Three cores, two of 1.8 mm and one of 2 mm, pass through the middle of a robot wrist joint, and this part keeps them off the shaft that spins round them at 3,030 rpm in an 11 mm bore. Measured from its lower end, it is fixed in a 10.05 mm bore of the output flange over the first 5 mm, carries a magnetic encoder ring of 10.05 mm bore near the other end, and finishes level with a circuit board's top face at 90.6 mm, where a plastic bush of 10.06 mm bore, fixed in the board, centres it. It turns with the flange at up to 180°/s and carries no load beyond the ring and the cores' drag; the yearly need is 90.

The encoder ring and the spinning shaft settle the outside: 10 mm takes the ring and leaves 0.5 to the shaft all round. What remains open is the wall and how to make it.

A 1 mm wall gives an 8 mm bore. The three cores side by side, at 2.2 pitch, span 6.2, so they lie without being squeezed and can be drawn through one at a time.

The tube is 6061, sawn from drawn stock, because such tube is sold with this outside and bore. Its outside may be some 0.08 over or under, though, and the flange and ring leave only 0.05 on the diameter. So the stock is measured before it is sawn: 9.95 to 10.00 is used as it is, thicker tube is first ground down to that, and thinner tube is not used. Tumbling takes the burrs off both ends, where the cores would chafe.

It is bonded into the flange, since a thread would weaken a 1 mm wall and a cross screw would reach the cores. The bond has only 5 mm of length, so the bush at the top does the centring. The tube is 90.6 long and has no other features.

The model, in FreeCAD:

```python
"""Small cable tube."""

import FreeCAD as App
import Part
from FreeCAD import Vector

JOINT_GAP = 1.5
POST_H = 25
BOARD_T = 1.6
SEAL_RECESS = 2.6
WINDING_GAPS = (0.9, 1.5)


class Module:
    """One size of joint. Its axis is z, with the cap at +z and the output at -z; the branch leaves along +x."""

    def __init__(self, end, spigot_l, flange_t, gear_l, tube_d, stack, overhang, wall_t):
        self.tube_d = tube_d
        self.out = end + JOINT_GAP  # the next link's collar bears here
        self.face = flange_t - self.out  # the circular spline bears on the output flange here
        self.seat = self.face + gear_l  # the flexspline's brim bears on the housing here
        self.stack_z = self.seat + SEAL_RECESS + WINDING_GAPS[0] + overhang
        self.wall_z = self.stack_z + stack + overhang + WINDING_GAPS[1]
        self.deck = self.wall_z + wall_t  # the back wall's face toward the cap
        self.board_z = self.deck + POST_H
        self.nose = -self.out - spigot_l


SMALL = Module(
    end=43.2, spigot_l=9, flange_t=4, gear_l=23.5, tube_d=10,
    stack=8, overhang=4, wall_t=8)


def rod(d, z0, z1, xy=(0, 0)):
    return Part.makeCylinder(d / 2, z1 - z0, Vector(*xy, z0))


def cable_tube_length(j):
    return j.board_z + BOARD_T - j.nose - 1.5


outer = SMALL.tube_d
bore = SMALL.tube_d - 2
height = cable_tube_length(SMALL)

result = rod(outer, 0, height).cut(rod(bore, 0, height))
Part.show(result)
```
